A quadcopter's battery and action camera, 0.45 kg together, ride on this deck and press on it with 38 N at full thrust. It is screwed down with M3 on eight standoffs; from the centre of the board stack, y to the nose, they stand at (±14, ±32), (±13.2, 79.5) and (±13.2, -77) mm. A 17 mm wide strap loops right round the deck at y = -12. At the nose, a camera lens 14 mm across tilts up through the deck's plane from y = 76 forwards. The front propellers sweep to within 23.6 mm of the centreline. The maker builds 500 craft a year and has no carbon-fibre sheet.

With the load spread over a long deck, a thin sheet is enough: phenolic laminate 2 mm thick, routed. As a worst case I put all 38 N midway between the standoffs at y = ±32. The moment is 38 x 64 / 4 = 608 N mm. Across 30.2 mm of width, which leaves out the two side slots, that is 30 MPa, well within the sheet's strength.

The plate is 35.4 mm wide, so its edge stays about 6 mm clear of the propeller discs, and the strap passes round it. At the nose a notch runs in to y = 69. It widens from 15.6 to 19.2 mm and is open in front, because the raised lens reaches past the plate's end. Eight 3.2 mm holes take the standoff screws. Two long slots near the side edges, four small ones at the tail and a cross slot are cut in the same run.

The part in build123d (millimetres):

```python
"""Top plate."""

from build123d import *

PLATE_T = 2
M3_HOLE = 3.2
END_X, MID_X = 13.2, 14
TAIL_Y, MID_Y, NOSE_Y = -77, 32, 79.5
STANDOFFS = [(s * x, y) for x, y in ((MID_X, MID_Y), (MID_X, -MID_Y), (END_X, NOSE_Y), (END_X, TAIL_Y)) for s in (1, -1)]
TOP_OUTLINE = [(16.8, -80.7, 3.6), (17.7, -32, 200), (17.7, 32, 200), (16.8, 83.1, 3.4), (9.6, 83.1, 3.2), (7.8, 69, 2)]
TAIL_SLOTS = [(x, -72.5) for x in (-6.8, -2.7, 2.7, 6.8)]
TAIL_SLOT = (6, 1.8)
CROSS_SLOT = (9, 2.2)
TOP_CROSS_Y = 40.5
STRAP_SLOTS = [(13, -9), (-13, -9)]
STRAP_SLOT = (21, 2.6)


def rounded(corners, plane=Plane.XY):
    """A face through corners (x, y, radius)."""
    with BuildSketch(plane) as face:
        Polygon(*[c[:2] for c in corners], align=None)
        for x, y, radius in corners:
            if radius:
                fillet(face.vertices().sort_by_distance((x, y, 0))[0], radius)
    return face.sketch


def both_sides(half):
    return [*half, *[(-x, y, r) for x, y, r in reversed(half)]]


with BuildPart() as plate:
    extrude(rounded(both_sides(TOP_OUTLINE)), PLATE_T, dir=(0, 0, 1))
    with BuildSketch():
        with Locations(*STANDOFFS):
            Circle(M3_HOLE / 2)
        with Locations(*TAIL_SLOTS):
            SlotOverall(*TAIL_SLOT, rotation=90)
        with Locations(*STRAP_SLOTS):
            SlotOverall(*STRAP_SLOT, rotation=90)
        with Locations((0, TOP_CROSS_Y)):
            SlotOverall(*CROSS_SLOT)
    extrude(amount=PLATE_T, mode=Mode.SUBTRACT)

result = plate.part
```
